What the operator holds when moving a hospital disinfection tower is this horizontal grip, set across the top of an upright post.

- The post is stainless 304, 20 mm square, and meets the grip's underside at mid-length.
- Leave room for a hand on each side of the post, about 85 mm.
- The operator pushes horizontally with 100 N, sometimes with one hand at the very end.
- Bought push-in plugs close the ends if they are open.
- Gloved hands, disinfectant and UV-C; no edge may cut a glove.
- Volume: 150 a year.

The post's own size suggests the answer: 20 mm square tube, 2 mm wall, in 304. It sits on the post with its faces flush, and one stock section can serve for both. On two sides the weld fills the groove that the bar's rounded corners leave.

Sawn to 196 mm, it leaves 88 mm on each side of the post, enough for one hand. A push of 100 N at the end makes 100 × 88 = 8.8 N·m at the post's face. Over a section modulus of 725 mm³ that is 12 MPa, so grip size sets the section, not strength.

The tube's 3 mm outside corners are comfortable to hold. Tumbling takes the burrs off the sawn ends before the plugs go in.

The part in FreeCAD (millimetres):

```python
"""Handle bar, drawn upright: its length runs along z, from one end at z = 0. In use it lies horizontal."""

import FreeCAD as App
import Part
from FreeCAD import Vector

POST_W = 20
POST_WALL = 2
TUBE_CORNER = 3
BAR_L = 196


def rounded_bar(width, corner, height):
    """A square bar centred on the z axis, its long edges rounded."""
    bar = Part.makeBox(width, width, height, Vector(-width / 2, -width / 2, 0))
    long_edges = [e for e in bar.Edges if e.BoundBox.ZLength > height / 2]
    return bar.makeFillet(corner, long_edges)


w = POST_W
wall = POST_WALL
length = BAR_L

outside = rounded_bar(w, TUBE_CORNER, length)
inside = rounded_bar(w - 2 * wall, TUBE_CORNER - wall, length)
tube = outside.cut(inside)

result = tube
Part.show(result)
```
